Inside a robot car's greased gearbox, this small gear turns on a fixed 2.5 mm steel pin between two thrust faces 6.4 mm apart, at up to 4,350 rpm. At one end it carries a driven steel wheel with a 4.5 mm bore, 2.5 mm wide, and passes up to 0.23 N m from it in a stall; beyond that it drives a steel gear, of 24 teeth at 9 mm centres or 35 teeth at 11.75 mm, whose 2.5 to 3 mm face begins 3.2 to 3.4 mm from the carried wheel's outer side. Both mating gears are module 0.5, 20°, with a profile shift of −0.3, and each year takes 30,000 of these.

The centre distances fix 12 teeth at module 0.5. So few teeth would be undercut, so the profile is shifted +0.3, which also matches the mating gears' −0.3.

The part is both a gear and a plain bearing, so it is phosphor bronze, which runs well on a steel pin and against steel teeth. Blanks are turned and bored in one holding, then hobbed. The wheel's seat is 4.53 mm, below the 5.05 mm tooth roots, so the hob runs out freely over it and the tooth ends form a shoulder for the wheel.

The seat is ground, because 0.03 mm of interference alone carries the torque. A 0.3 mm chamfer leads the wheel on. The bore is made 2.57 mm. It closes by about 0.015 mm under the pressed wheel and then runs with 0.05 mm of play. At 6 mm long, the gear has 0.2 mm of float at each end.

The model, in FreeCAD:

```python
"""Cluster pinion. It runs on its pin as a plain bearing, and carries its wheel on a pressed seat."""

import math

import FreeCAD as App
import Part
from FreeCAD import Vector

MODULE, PRESSURE_ANGLE, SHIFT, BACKLASH = 0.5, 20, 0.3, 0.05
SMALL_TEETH = 12
GEAR_L = 6
BIG_W = 2.5
GEAR_BORE = 2.57  # it closes by 0.015 when the wheel is pressed on, and then runs with 0.05 of play
BIG_SEAT_D = 4.53


def polar(radius, angle):
    return Vector(radius * math.cos(math.radians(angle)), radius * math.sin(math.radians(angle)), 0)


LEAD_IN = 0.3


def tan(angle):
    return math.tan(math.radians(angle))


def tip_radius(teeth, shift):
    return MODULE * (teeth / 2 + 1 + shift)


def gear_face(teeth, shift):
    """Involute spur teeth, the first on +x."""
    pitch = MODULE * teeth / 2
    base, tip, root = pitch * math.cos(math.radians(PRESSURE_ANGLE)), tip_radius(teeth, shift), pitch - MODULE * (1.25 - shift)
    involute = lambda r: math.degrees(math.sqrt(max(r / base, 1) ** 2 - 1) - math.acos(min(base / r, 1)))
    thickness = MODULE * (math.pi / 2 + 2 * shift * tan(PRESSURE_ANGLE)) - BACKLASH
    half = lambda r: math.degrees(thickness / 2 / pitch) + involute(pitch) - involute(r)
    foot = max(base, root)
    flank, edges = (foot, foot + 0.4 * (tip - foot), tip), []
    for k in range(teeth):
        at = 360 * k / teeth
        if root < base:
            edges.append(Part.LineSegment(polar(root, at - half(base)), polar(base, at - half(base))).toShape())
        edges.append(Part.Arc(*[polar(r, at - half(r)) for r in flank]).toShape())
        edges.append(Part.Arc(*[polar(tip, at + s * half(tip)) for s in (-1, 0, 1)]).toShape())
        edges.append(Part.Arc(*[polar(r, at + half(r)) for r in reversed(flank)]).toShape())
        if root < base:
            edges.append(Part.LineSegment(polar(base, at + half(base)), polar(root, at + half(base))).toShape())
        edges.append(Part.Arc(polar(root, at + half(foot)), polar(root, at + 180 / teeth), polar(root, at + 360 / teeth - half(foot))).toShape())
    return Part.Face(Part.Wire(edges))


seat = BIG_SEAT_D / 2
lead_in = Part.makeCone(seat - LEAD_IN, seat, LEAD_IN)
wheel_seat = Part.makeCylinder(seat, BIG_W - LEAD_IN, Vector(0, 0, LEAD_IN))

teeth = gear_face(SMALL_TEETH, SHIFT).extrude(Vector(0, 0, GEAR_L - BIG_W))
teeth.translate(Vector(0, 0, BIG_W))

pinion = teeth.multiFuse([wheel_seat, lead_in]).removeSplitter()
pinion = pinion.cut(Part.makeCylinder(GEAR_BORE / 2, GEAR_L + 2, Vector(0, 0, -1)))

result = pinion
Part.show(result)
```
